- Carries a glass encoder disc on the end of a motor shaft, up to 5000 rpm. 20,000 a year.
- Datum: the face on which it stands, a 14 mm shim on the shaft's shoulder.
- Shaft: 7.98 mm across, ending 6.5 mm above the datum. A flat 3.5 mm from the axis and 4 mm long is centred at 3.7 mm.
- Disc: 31 mm across, 1 mm thick, bore 10.3 mm; underside at 6 mm. It is turned to the right angle and centred within 0.005 mm under a microscope while its glue is wet.
- A light source stands beside the hub, from radius 9 outward. A circuit board lies 9.5 mm above the datum. The glass mask under it is 0.15 mm above the disc, from radius 11 outward; this is the optical gap.
- The hub must come off again for service, with access from the side only.

A wobbling disc changes the optical gap, so the bore and the disc's seat have to be square to each other. Both are turned in one chucking, in 6061, which is light and cuts cleanly.

The body is 16 mm across and leaves 1 mm to the light source. On top, a 10 mm spigot sits in the disc's 10.3 mm bore. The 0.15 mm all round is the room for centring. The spigot is 0.9 mm high, so it stays below the top of the glass.

Spare glue under the disc would lift it. A ring groove, 1 mm wide and 0.3 mm deep, takes the excess, and two radial grooves vent it to the edge.

One M2.5 set screw at 3.7 mm bears on the shaft's flat. The wall there is 4 mm thick, enough for a screw 4 mm long that ends below the surface and cannot strike anything as it turns.

CAD program (CadQuery, mm):

```python
"""Encoder hub. The datum, the face on which it stands, is at z = 50, and the disc's side is up."""

import cadquery as cq

LEAD_IN = 0.4
STUB_D = 8
HUB_D, HUB_FROM, HUB_SPIGOT_D, HUB_SPIGOT_H, SET_SCREW_Z = 16, 50, 10, 0.9, 53.7
SET_SCREW_D = 2.5
GLUE_GROOVE_R, GLUE_GROOVE_W, GLUE_GROOVE_DEPTH = 6.5, 1, 0.3
DISC_Z = 56


def level(z):
    return cq.Workplane("XY", origin=(0, 0, z))


def section(corners):
    """A half section through corners (radius, z), to revolve about z."""
    return cq.Workplane("XZ").polyline(corners).close()


HUB_LINE = [(HUB_SPIGOT_D / 2 - 0.2, DISC_Z + HUB_SPIGOT_H), (HUB_SPIGOT_D / 2, DISC_Z + HUB_SPIGOT_H - 0.2), (HUB_SPIGOT_D / 2, DISC_Z),
            (HUB_D / 2 - 0.2, DISC_Z), (HUB_D / 2, DISC_Z - 0.2), (HUB_D / 2, HUB_FROM)]

hub = section(
    [(STUB_D / 2, DISC_Z + HUB_SPIGOT_H), *HUB_LINE, (STUB_D / 2 + LEAD_IN, HUB_FROM), (STUB_D / 2, HUB_FROM + LEAD_IN)]
).revolve(360, (0, 0, 0), (0, 1, 0))

# A ring groove takes spare glue, and two radial ones vent it
groove = (
    level(DISC_Z)
    .circle(GLUE_GROOVE_R + GLUE_GROOVE_W / 2)
    .circle(GLUE_GROOVE_R - GLUE_GROOVE_W / 2)
    .extrude(-GLUE_GROOVE_DEPTH)
)
vents = (
    level(DISC_Z)
    .pushPoints([(0, GLUE_GROOVE_R + 1), (0, -GLUE_GROOVE_R - 1)])
    .rect(GLUE_GROOVE_W, 2)
    .extrude(-GLUE_GROOVE_DEPTH)
)
set_screw = cq.Workplane("YZ").center(0, SET_SCREW_Z).circle(SET_SCREW_D / 2).extrude(HUB_D)

result = hub.cut(groove).cut(vents).cut(set_screw)
```
